- Swings a drive tray's handle open once its latch lets go. The hinge axis is vertical, so there is only friction to overcome; 15 N·mm or more is wanted with the handle shut.
- Datum: hinge axis (x right, y rearward) and its mid-height (z); mm.
- Pin: 3 mm across.
- Pocket in the fixed knuckle: z = ±6.2, x = -5.6 to 3.6, back wall at y = 8, open to the front. Its right wall can take a reaction.
- Handle: hollow behind. With the handle open, an arm can bear in it about 15 ahead of the axis, at x = 0.4. Shutting turns the handle 48.5 degrees clockwise, seen from above.
- 500 cycles, indoor air.
- 300,000 a year.

The pin is already there, so a torsion coil round it needs no room of its own. I wind it from 0.7 mm stainless spring wire on a wire former, in one run: tail, coil, arm.

The mean diameter is 4.6, which leaves a 3.9 bore. Shutting the handle winds the coil tighter, but by under 2 per cent, so it doesn't grip the pin. The reactions on tail and arm both push the coil to the left, so one side of its bore leans on the pin, which takes that force. Eight turns at 1.2 pitch stand 10.3 high, within the pocket, with 0.5 between turns so that they don't rub.

The rate is 190,000 × 0.7⁴ / (64 × 4.6 × 8) = 19 N·mm per radian. The 48.5 degree swing alone adds 16 N·mm, and winding the coil short of its fitted angle adds a preload that holds the handle open.

The 8 mm tail runs back against the pocket's right wall. The 15.2 mm arm runs forward into the handle's hollow.

The part in CadQuery (millimetres):

```python
"""Handle spring."""

import cadquery as cq

WIRE = 0.7
WIRE_R = 2.3
WIRE_TURNS = 8
WIRE_PITCH = 1.2
WIRE_LEAN, WIRE_LEGS = 7, (8, 15.2)  # the tail bears on the pocket's right wall, the arm in the handle's hollow


def wire_path():
    """Tail, coil and arm of the handle spring, about the pin's axis."""
    turn = cq.Wire.makeHelix(WIRE_PITCH, WIRE_PITCH, WIRE_R, lefthand=True).Edges()[0]
    coil = [turn.moved(cq.Location((0, 0, (n - WIRE_TURNS / 2) * WIRE_PITCH))) for n in range(WIRE_TURNS)]
    start, end, way = coil[0].startPoint(), coil[-1].endPoint(), cq.Vector(0, -1, 0)
    tail = cq.Edge.makeLine(start - way * WIRE_LEGS[0], start)
    arm = cq.Edge.makeLine(end, end + way * WIRE_LEGS[1])
    return cq.Wire.assembleEdges([tail, *coil, arm])


path = wire_path()
spring = (
    cq.Workplane("XZ", origin=(WIRE_R, WIRE_LEGS[0], -WIRE_TURNS / 2 * WIRE_PITCH))
    .circle(WIRE / 2)
    .sweep(path, isFrenet=True, transition="right")
)

result = spring.rotate((0, 0, 0), (0, 0, 1), -WIRE_LEAN)
```
